- Carries a servo motor beside a ball screw and joins it to the screw's bearing housing. Measure from the screw's axis, x toward the motor, y toward the machine bed. The bed's face lies at y = 30.18 and ends before the plate, which hangs over its edge.
- Housing: flat face, M5 threads at (±17, ±23), a 3 mm pin at (-29, -12) that stands out 4 mm.
- A round bearing retainer, 40.94 mm across, stands on that face. Its screw heads reach 8.6 mm out, and a 48 mm pulley flange turns 10.6 mm out.
- Motor: 60 mm square, 50 mm pilot, four M5 on a 70 mm circle, on the housing's side of the plate. The belt wants 90.5 mm between shafts, with several millimetres inward for fitting it and a little outward for tension.
- A 5 mm cable leaves at (30, 11.2), with an 8 x 2.7 mm ring crimped on its end. A rubber sleeve round it, 6.5 mm across, is pressed into the plate.
- Belt guard: one M6 at (49.7, 0), one M4 in the edge at x = 46.5.
- Belt pull 127 N at full load; 300 a year.

The thickness has to hide the retainer's screw heads at 8.6 mm and stay clear of the pulley at 10.6 mm, so the plate is 9.5 mm. It is milled from 6061 plate.

A 41 mm bore centres it on the retainer. The pin therefore only has to stop rotation, and its hole is a loose 3.2 mm.

The motor's opening and its four slots are 10 mm longer than round, which lets the shaft sit between 81.4 and 91.4 mm. That gives 9 mm to slip the belt on and 0.9 mm to tighten it. Pockets 10 mm wide on the pulley's side keep the square nuts from turning. Between slots and opening the metal thins to 0.7 mm; clamping holds the motor there, not those webs.

The cable's ring lies in a 9 mm counterbore, 3 mm deep, and is shut in against the housing, so a tug never reaches the wires. An M5 hole runs from the plate's end into the opening.

The model, in FreeCAD:

```python
"""Motor plate. The pulley's side is at z = 0, and z rises toward the housing."""

import math
import FreeCAD as App
import Part
from FreeCAD import Vector

FRONT = Vector(0, -1, 0)
RIGHT = Vector(1, 0, 0)
UP = Vector(0, 0, 1)
DOWN = Vector(0, 0, -1)
SIDES = (1, -1)
EDGE, MOUTH = 0.5, 0.3  # chamfers: on plates and seats, and at the mouths of holes
PITCH = {2: 0.4, 2.5: 0.45, 3: 0.5, 4: 0.7, 5: 0.8, 6: 1.0, 8: 1.25}
DRILL_POINT = 0.5 / math.tan(math.radians(59))  # height of a drill's point, in diameters
SLOT_Y = 11.2
PLATE_W = 72.3
DOWEL_DEPTH = 4.5
WIRE_HOLE_X, WIRE_HOLE_D = 30.0, 6.2
WIRE_HOLES = [(s * WIRE_HOLE_X, SLOT_Y) for s in SIDES]
RETAINER_D = 41.0
MOTOR_PLATE_L, MOTOR_PLATE_W, MOTOR_PLATE_T = 165.1, 63.5, 9.5
MOTOR_X, MOTOR_ADJUST, MOTOR_OPENING, MOTOR_SQUARE, MOTOR_SLOT_W = 86.4, 10.0, 50.8, 49.5, 5.5
MOTOR_POCKET_L, MOTOR_POCKET_W, MOTOR_POCKET_DEPTH = 24.0, 10.0, 3.2  # they keep the motor's square nuts from turning
MOTOR_SLOTS = [(MOTOR_X + a * MOTOR_SQUARE / 2, b * MOTOR_SQUARE / 2) for a in SIDES for b in SIDES]
GUARD_HOLE_X, GUARD_EDGE_X, GUARD_TAP = 49.7, 46.5, 8.0  # tapped holes for a belt guard
PLATE_SCREWS = [(a * 17.0, b * 23.0) for a in SIDES for b in SIDES]
PLATE_CBORE = (5.5, 9.0, 5.5)
PLATE_DOWEL = (-29.0, -12.0)
CLOCK_HOLE_D = 3.2  # the plate is located by its pilot; the dowel only clocks it
CABLE_CBORE = (WIRE_HOLE_D, 9.0, 3.0)


# Each hole starts at a point on a face that looks along way.
def sunk(way, point, d, depth):
    return [Part.makeCylinder(d / 2, depth, point, way * -1)]


def lead_in(way, point, d, size=EDGE):
    return [Part.makeCone(d / 2 + size, d / 2, size, point, way * -1)]


def drilled(way, point, d, depth):
    tip = Part.makeCone(d / 2, 0, d * DRILL_POINT, point - way * depth, way * -1)
    return sunk(way, point, d, depth) + [tip]


def tap_drill(d, depth):
    """Diameter and depth of the hole under a blind thread."""
    return round(d - PITCH[d], 2), depth + 2 * PITCH[d]


def tapped(way, point, d, depth):
    return sunk(way, point, d, depth) + drilled(way, point, *tap_drill(d, depth))


def counterbored(way, point, size, through):
    hole, head, depth = size
    return sunk(way, point, hole, through) + sunk(way, point, head, depth)


def pin_hole(way, point, d, depth):
    return drilled(way, point, d, depth) + lead_in(way, point, d, MOUTH)


def slot(x, y, separation, width, height):
    """A slot along x, with its round ends' centres a separation apart, from z = 0 up."""
    x0, x1, r = x - separation / 2, x + separation / 2, width / 2
    a, b = Vector(x0, y - r, 0), Vector(x1, y - r, 0)
    c, d = Vector(x1, y + r, 0), Vector(x0, y + r, 0)
    wire = Part.Wire([
        Part.LineSegment(a, b).toShape(),
        Part.Arc(b, Vector(x1 + r, y, 0), c).toShape(),
        Part.LineSegment(c, d).toShape(),
        Part.Arc(d, Vector(x0 - r, y, 0), a).toShape(),
    ])
    return Part.Face(wire).extrude(Vector(0, 0, height))


def chamfered(u0, u1, v0, v1, c=EDGE):
    return [(u0 + c, v0), (u1 - c, v0), (u1, v0 + c), (u1, v1 - c), (u1 - c, v1), (u0 + c, v1), (u0, v1 - c), (u0, v0 + c)]


MOTOR_PLATE_END = MOTOR_PLATE_L - PLATE_W / 2
MOTOR_PLATE_OUTLINE = chamfered(-PLATE_W / 2, MOTOR_PLATE_END, -MOTOR_PLATE_W / 2, MOTOR_PLATE_W / 2, 0.8)
JACK_HOLE, JACK_DEPTH = Vector(MOTOR_PLATE_END, 0, MOTOR_PLATE_T / 2), 14.0
GUARD_EDGE_HOLE = Vector(GUARD_EDGE_X, -MOTOR_PLATE_W / 2, MOTOR_PLATE_T / 2)

corners = [Vector(x, y, 0) for x, y in MOTOR_PLATE_OUTLINE]
plate = Part.Face(Part.makePolygon(corners + corners[:1])).extrude(Vector(0, 0, MOTOR_PLATE_T))
plate = plate.makeChamfer(EDGE, [e for e in plate.Edges if e.BoundBox.ZLength < 0.01])

cuts = [slot(MOTOR_X, 0, MOTOR_ADJUST, MOTOR_OPENING, MOTOR_PLATE_T)]
for x, y in MOTOR_SLOTS:
    cuts.append(slot(x, y, MOTOR_ADJUST, MOTOR_SLOT_W, MOTOR_PLATE_T))
    cuts.append(slot(x, y, MOTOR_POCKET_L - MOTOR_POCKET_W, MOTOR_POCKET_W, MOTOR_POCKET_DEPTH))

retainer = Vector(0, 0, MOTOR_PLATE_T)  # pilots on the bearing retainer
cuts += sunk(UP, retainer, RETAINER_D, MOTOR_PLATE_T)
cuts += lead_in(UP, retainer, RETAINER_D)

for x, y in PLATE_SCREWS:
    cuts += counterbored(DOWN, Vector(x, y, 0), PLATE_CBORE, MOTOR_PLATE_T)

cuts += pin_hole(UP, Vector(*PLATE_DOWEL, MOTOR_PLATE_T), CLOCK_HOLE_D, DOWEL_DEPTH)
cuts += counterbored(UP, Vector(*WIRE_HOLES[0], MOTOR_PLATE_T), CABLE_CBORE, MOTOR_PLATE_T)

guard_hole = Vector(GUARD_HOLE_X, 0, MOTOR_PLATE_T)
cuts += sunk(UP, guard_hole, 6, MOTOR_PLATE_T)  # M6
cuts += lead_in(UP, guard_hole, 6, MOUTH)

cuts += tapped(FRONT, GUARD_EDGE_HOLE, 4, GUARD_TAP)
cuts += lead_in(FRONT, GUARD_EDGE_HOLE, 4, MOUTH)

cuts += sunk(RIGHT, JACK_HOLE, 5, JACK_DEPTH)  # M5, into the opening
cuts += lead_in(RIGHT, JACK_HOLE, 5, MOUTH)

for tool in cuts:
    plate = plate.cut(tool)

result = plate.removeSplitter()
Part.show(result)
```
